- Design the end flange of a small plasma chamber. One end hangs the whole head on a microscope port; the other takes the electrode. Both ends use this part.
- Datum: the seal face and the chamber's axis.
- Chamber: 304L tube, 41 mm outside and 37 mm inside, its end 6 mm behind the seal face. The joint must be vacuum-tight, with no crevice on the inside.
- Seal: KF40 centring ring, 41.0 mm across, entering 2.05 mm; 3.9 mm web; O-ring of 5 mm cord on a 47 mm circle.
- Clamp: 15° flanks, 9.9 mm apart at 55 mm diameter; smallest bore 46 mm.
- At the electrode's end, a side branch begins 14 mm behind the face.
- An electrode 30.8 mm across comes out through the flange.
- Load: 1.5 kg, 0.1 m from the port.
- Inside: oxygen plasma at up to 2 mbar, 1e-6 mbar when idle. Wall up to 70 °C.
- 600 a year.

Turned from 304L, the flange matches the tube it is welded to and needs no coating in the plasma.

The rim is 55 mm across and 3 mm thick with a 15° back, so two rims and the ring's web fill the clamp's 9.9 mm. Metal then stops the joint, with the O-ring squeezed (5 − 3.9) / 5 = 22%. The load of 15 N × 0.1 m = 1.5 Nm makes a pair of 27 N forces across the rim.

The 41.2 mm recess gives the ring 0.1 mm all round, and its 2.5 mm depth keeps the ring off the floor. Recess and seal face are cut in one chucking, so they run true to each other.

A 41.1 mm socket, 4 mm deep, lines up the tube. Both bores are 37 mm, so the weld is made from inside and closes the crevice. It lies 6 mm from the seal face, with 3.5 mm of metal between socket and recess. The 44 mm neck clears the clamp by 1 mm, and the 10 mm length stops 4 mm short of the branch.

The model, in build123d:

```python
"""Chamber flange. KF40 socket-weld flange."""

from math import radians, tan
from build123d import *

KF40 = (55, 41.2, 44, 37)
KF_RIM = 3
KF_RECESS = 2.5
KF_SLOPE = tan(radians(15))
TUBE_D, FLANGE_L, SOCKET, WELD_PLAY = 41, 10, 4, 0.1


def kf_outline(size):
    """A KF flange's half section from its bore to its neck; the face lies on z = 0."""
    od, recess, neck, bore = (d / 2 for d in size)
    return [(bore, KF_RECESS), (recess, KF_RECESS), (recess, 0), (od, 0), (od, KF_RIM), (neck, KF_RIM + KF_SLOPE * (od - neck))]


def turned(*outline):
    """A half section (r, z), revolved about Z."""
    with BuildPart() as part:
        with BuildSketch(Plane.XZ):
            Polygon(*outline, align=None)
        revolve(axis=Axis.Z)
    return part.part


with BuildPart() as flange:
    add(turned(*kf_outline(KF40), (KF40[2] / 2, FLANGE_L), (KF40[3] / 2, FLANGE_L)))
    with Locations((0, 0, FLANGE_L)):
        Hole((TUBE_D + WELD_PLAY) / 2, SOCKET)

result = flange.part
```
